Keep spatter and fingers off the ball screw of a slide that is mounted on its side. The slide is 452 long.

Heights are from its mounting plane, x from its idle end. End caps at both ends, 62.5 high, offer M3 threads at x = 10 and 442, y = ±63.5. The idle cap's outer face is at x = 3 and has an open 22 mm bearing hole at height 30, which needs closing too. That face's upper edge is bevelled 2.5, to make room for a bend. Against the motor cap's outer face, at x = 452, sits a gearbox whose flange reaches up to 63. Between the caps a carriage runs with its top at 61. It comes out at both sides, where its walls begin at y = ±78.5, and carries a plate whose back is at 67. The cover lives in between and must touch neither. The slide's long sides stay open for the carriage, above a body 30.5 high. The machine works in an enclosure, whose doors and light curtain guard its moving parts. The spatter arises inside it, from laser work 187 in front of the screw and 190 to 215 below it.

Somebody will lean a hand on the middle: allow 40 N. It is wiped down often. 40 a year.

There are 6 mm between carriage and plate, and the cap tops fix the cover's inner face 1.5 above the carriage. Stiffness then sets the thickness. Over 432 between screws, 40 N bends a 3 mm sheet, 150 wide, by 40 × 432³ / (48 × 193,000 × 337) = 1.0 mm. At 2.5 mm it would bend 1.8 and touch. Three also leaves 1.5 to the plate outside.

It is 304, cut flat from brushed sheet, because spatter and wiping would soon spoil paint. One fold at the idle end closes the bearing hole without a second part. That leg hangs 0.5 off the cap and ends 0.5 above the mounting plane, so neither contact can lift the sheet off its seats.

The sheet shields the screw only from the front and the idle end. Along each side 32 mm stay open between body and cover, enough for a finger to reach the screw. There the enclosure has to keep fingers off, so the slide must not run with its doors open.

The enclosure does not hold back spatter. On a straight way from the work to the screw, spatter meets the sheet's outer face, at height 65.5, at most (65.5 - 30) × 215 / 187 = 41 below the screw's axis. The sheet reaches 75 down and catches it. Spatter that rebounds can still get in through the open sides, so the screw must be looked over for it whenever the cover is wiped, with the slide switched off.

The width of 150 leaves 3.5 to the carriage's walls at each side. The four 3.4 holes are drilled after folding, measured from the fold, so the bend's tolerance does not shift them. It does shift the far end. The gearbox there stands 0.5 above the cap tops. Flush with the motor cap, at x = 452, the sheet would have no gap to it, and one slightly too long would catch on it and not lie down. So the sheet ends 1 short of it, at x = 451.

The model, in FreeCAD:

```python
"""Cross cover. z = 0 lies on the cap tops, 62.5 above the slide's mounting plane; x runs from the slide's idle end."""

import math

import FreeCAD as App
import Part
from FreeCAD import Vector

CLEAR = {2: 2.4, 3: 3.4, 4: 4.5, 5: 5.5, 6: 6.6, 8: 9}
LENGTH, WIDTH, RISER = 452, 155, 0
CAP_H = 62.5
CAP_T, IDLE_CAP_T, CAP_CORNER = 15, 12, 2.5
COVER_T, COVER_GAP, COVER_SCREW_X, COVER_SCREW_IN = 3, 0.5, 5, 14
COVER_FOLD = CAP_T - IDLE_CAP_T - COVER_GAP
COVER_END_GAP = 1  # to the gearbox, which stands above the cap tops


def both(size, middle=0):
    return middle - size, middle + size


def cover_screws():
    return [(x, y) for x in (CAP_T - COVER_SCREW_X, LENGTH - CAP_T + COVER_SCREW_X) for y in both(WIDTH / 2 - COVER_SCREW_IN)]


drop, front, end = CAP_H + RISER - COVER_GAP, COVER_FOLD - COVER_T, LENGTH - COVER_END_GAP
side = WIDTH / 2 - CAP_CORNER


def point(x, z):
    return Vector(x, -side, z)


# Both bends share one centre
bend_x, bend_z = COVER_FOLD + COVER_T, -COVER_T


def bend(radius):
    middle = radius * math.sqrt(0.5)
    return Part.Arc(
        point(bend_x - radius, bend_z),
        point(bend_x - middle, bend_z + middle),
        point(bend_x, bend_z + radius),
    ).toShape()


section = Part.Wire([
    Part.makePolygon([point(bend_x, COVER_T), point(end, COVER_T), point(end, 0), point(bend_x, 0)]).Edges[0],
    Part.LineSegment(point(end, COVER_T), point(end, 0)).toShape(),
    Part.LineSegment(point(end, 0), point(bend_x, 0)).toShape(),
    bend(COVER_T),
    Part.LineSegment(point(COVER_FOLD, bend_z), point(COVER_FOLD, -drop)).toShape(),
    Part.LineSegment(point(COVER_FOLD, -drop), point(front, -drop)).toShape(),
    Part.LineSegment(point(front, -drop), point(front, bend_z)).toShape(),
    bend(2 * COVER_T),
])
sheet = Part.Face(section).extrude(Vector(0, 2 * side, 0))

for x, y in cover_screws():
    sheet = sheet.cut(Part.makeCylinder(CLEAR[3] / 2, COVER_T, Vector(x, y, 0)))

result = sheet
Part.show(result)
```
